- Turning ring of a robot joint's main bearing; the output is screwed to it.
- All depths are from its front face, angles from the rear.
- Rollers: 44 crossed, 5 × 4.8 mm, on a 70.5 mm circle at depth 10. The outer race is one piece, bored 71, without an opening; rollers go in after the races are together.
- Ring gear on the front face: spigot 53.99 × 4, sealed there against grease with a 1 mm cord O-ring. M3 screws on a 62 mm circle at 0°, 90°, 180°, 270° and at sixteen places from 11.25° every 22.5°; 3 mm dowels at 135° and 315°, 3.8 deep.
- A seal lip runs on a 70 mm track at depth 4.1.
- Inside stands a flexing barrel that does not turn, up to 51.5 across; its thin diaphragm is at depth 16.5.
- Loads: 91 N·m torque, 100 N·m tilting. Yearly need: 1,500.

The tilting moment puts 4 × 100 / (22 × 0.0705) / sin 45° = 365 N on the worst roller, so the raceway must be hard while the threads stay tough. The seal's track must be hard too, or the lip wears a groove in it. I turn and tap 100Cr6 soft, induction harden only the raceway and the seal's track, about 1 mm deep, then grind the surfaces that run or fit.

The ring is 70 mm outside, 54 mm inside and 15.5 mm long, 1 mm short of the diaphragm. The 90° raceway has a narrow groove at its apex for the grinding wheel, and 4.6 mm of steel remains beneath it. Twenty threads, 6 mm deep, end about 2 mm from the flank.

Since the outer race is closed, the rollers enter here, through an 8 mm radial hole at 45°. A roller is 6.9 mm corner to corner, so it passes. A separate plug closes the hole, held by a 2 mm pin from the rear; a 1.2 mm hole through the front lets the pin be knocked out.

A recess at the bore's mouth, 0.8 mm deep, squeezes the O-ring. The dowel holes are 3.1 mm, because hardening may move them.

The part in build123d (millimetres):

```python
"""Inner race. Carries the output's threads; the rollers go in through its radial hole.

Z runs to the rear, and the ring's front face is at z = 10.
"""

import math
from build123d import *

OUTPUT_D = 70
SPLINE_BACK = 10
EDGE = 0.3  # broken edge
LEAD = 0.5  # lead-in of a seat
BOLT_D = 3
OUTPUT_PCD = 62
OUTPUT_BOLTS = [(k + 0.5) * 360 / 16 for k in range(16)]
OUTPUT_THREAD = 6  # depth in the inner race
POCKETS = range(0, 360, 90)
GRIP = 0.01  # interference of the plug's pin in its hole
SPLINE_PILOT = 54
GLAND_W = 1.3
GLAND_DEPTH = 0.8
DOWEL_LOOSE = 3.1  # in the races, which grow in the quench and are only clocked
OUTPUT_DOWELS = (135, 315)
RACE_DOWEL_DEPTH = 4.5
ROLLER_PCD = 70.5
ROLLER_Z = 20
ROLLER_D = 5
VEE = (ROLLER_D + 0.01) / math.sqrt(2)  # from the roller circle to a raceway's apex
RELIEF_W = 1  # groove in the apex, for the grinding wheel
RELIEF_DEPTH = 0.1
INNER_RACE_BACK = 25.5
PLUG_D = 8
PLUG_ANGLE = 45
PIN_R = 29.4
PIN_D = 2
PIN_L = 12
PIN_HOLE_DEPTH = PIN_L + 1
PUNCH_HOLE = 1.2  # the pin is knocked out through it


def polar(circle_d, angle):
    return circle_d / 2 * math.cos(math.radians(angle)), circle_d / 2 * math.sin(math.radians(angle))


def on_circle(circle_d, angles, z=0):
    """Places on a bolt circle, each with its x pointing outward."""
    return [Location((*polar(circle_d, a), z), a) for a in angles]


def section(corners):
    """Half section of a round piece, with its chamfers and radii."""
    with BuildSketch(Plane.XZ) as half:
        with BuildLine():
            Polyline([(d / 2, z) for d, z, *_ in corners], close=True)
        make_face()
        for d, z, *size in corners:
            if size:
                corner = half.vertices().sort_by_distance((d / 2, z, 0))[0]
                chamfer(corner, size[0]) if size[0] > 0 else fillet(corner, -size[0])
    return half.sketch


def raceway(land_d, way):
    """Corners of a 90 degree raceway, front to rear, sunk outward (way = 1) or inward (-1) from its land."""
    apex = ROLLER_PCD + way * 2 * VEE
    half, foot, floor = abs(apex - land_d) / 2, apex - way * RELIEF_W, apex + way * 2 * RELIEF_DEPTH
    side = [(land_d, half), (foot, RELIEF_W / 2), (floor, RELIEF_W / 2)]
    return [(d, ROLLER_Z - z) for d, z in side] + [(d, ROLLER_Z + z) for d, z in reversed(side)]


INNER_RACE_SECTION = [
    (SPLINE_PILOT + 2 * GLAND_W, SPLINE_BACK), (OUTPUT_D, SPLINE_BACK, LEAD), *raceway(OUTPUT_D, -1), (OUTPUT_D, INNER_RACE_BACK, LEAD),
    (SPLINE_PILOT, INNER_RACE_BACK, EDGE), (SPLINE_PILOT, SPLINE_BACK + GLAND_DEPTH, EDGE), (SPLINE_PILOT + 2 * GLAND_W, SPLINE_BACK + GLAND_DEPTH)]

with BuildPart() as race:
    revolve(section(INNER_RACE_SECTION), Axis.Z)
    with Locations(*on_circle(OUTPUT_PCD, [*OUTPUT_BOLTS, *POCKETS], SPLINE_BACK)):
        Hole(BOLT_D / 2, OUTPUT_THREAD)
    with Locations(*on_circle(OUTPUT_PCD, OUTPUT_DOWELS, SPLINE_BACK)):
        Hole(DOWEL_LOOSE / 2, RACE_DOWEL_DEPTH)
    with BuildSketch(Plane((0, 0, ROLLER_Z), z_dir=(*polar(2, PLUG_ANGLE), 0))):
        Circle(PLUG_D / 2)
    extrude(amount=OUTPUT_D, mode=Mode.SUBTRACT)
    with Locations(*on_circle(2 * PIN_R, [PLUG_ANGLE], INNER_RACE_BACK)):
        CounterBoreHole(PUNCH_HOLE / 2, (PIN_D - GRIP) / 2, PIN_HOLE_DEPTH)

result = race.part
```
